A robot car's drive wheel hangs on this shaft, which turns at up to 370 rpm, passes 0.6 N m in a stall and takes 40 N across it at the wheel's middle, 31.4 mm from the datum, the inner face of the gear that drives it. Along the shaft from there come the gear, with a 5 mm bore and 3 mm wide; a bronze bush of 6 mm bore from 3.1 to 13.1 mm; the end of the gearbox's boss at 13.9 mm; a 0.5 mm thrust washer that bears on it, at 14.05 mm, held by a 0.7 mm E-clip made for a 5 mm groove; and a wheel coupler whose 6 mm bore runs from 17.4 mm to its end at 27.9 mm, with two M3 set screws at 22.4 mm, a quarter turn apart. The gearbox is greased, and the year's need is 10,000 shafts.

The clip groove is the weak section, since it lies outside the bush where the wheel's bending is still high: 40 N × 16.85 mm = 674 N mm, and 674/12.3 mm³ = 55 MPa on the 5 mm core. C45 steel takes that in reversed bending without hardening.

The shaft is turned from bar, and the journal and the gear's seat are ground. The journal is 5.96 mm, which leaves 0.04 mm of play in the bush. The seat is 5.025 mm, so the gear presses on with 0.025 mm of interference up to the journal's shoulder. The gear then stops the shaft from moving outward, and the clip stops it from moving inward.

A flat 2.5 mm from the axis runs 11 mm back from the outer end. One set screw bears on it, so the coupler cannot slip round. Chamfers of 0.3 mm lead both ends into their fits.

CAD program (OpenSCAD, mm):

```openscad
// Output shaft; z runs toward the wheel, and the brief's datum, the gear's inner face, is at z = 14.1.

$fn = 96;
eps = 0.01;

OUTPUT_Z = 14.1;
OUTPUT_W = 3;
BOX_L = 22;
BOSS_H = 6;
LEAD_IN = 0.3;
SHAFT_D = 5.96;
SEAT_D = 5.025;
SHAFT_END = 42;
FLAT_AT = 2.5;
FLAT_L = 11;
WASHER_T = 0.5;
WASHER_Z = BOX_L + BOSS_H + 0.15;
CLIP_Z = WASHER_Z + WASHER_T;  // DIN 6799 5
CLIP_GROOVE_D = 5;
CLIP_GROOVE_W = 0.75;

r = SHAFT_D / 2;
seat = SEAT_D / 2;
groove = CLIP_GROOVE_D / 2;
shoulder = OUTPUT_Z + OUTPUT_W;
c = LEAD_IN;

module shaft() {
    difference() {
        rotate_extrude()
            polygon([
                [0, OUTPUT_Z], [seat - c, OUTPUT_Z], [seat, OUTPUT_Z + c],
                [seat, shoulder], [r, shoulder],
                [r, CLIP_Z], [groove, CLIP_Z],
                [groove, CLIP_Z + CLIP_GROOVE_W], [r, CLIP_Z + CLIP_GROOVE_W],
                [r, SHAFT_END - c], [r - c, SHAFT_END], [0, SHAFT_END]
            ]);
        translate([FLAT_AT, -SHAFT_D / 2, SHAFT_END - FLAT_L])
            cube([SHAFT_D, SHAFT_D, FLAT_L + eps]);
    }
}

shaft();
```
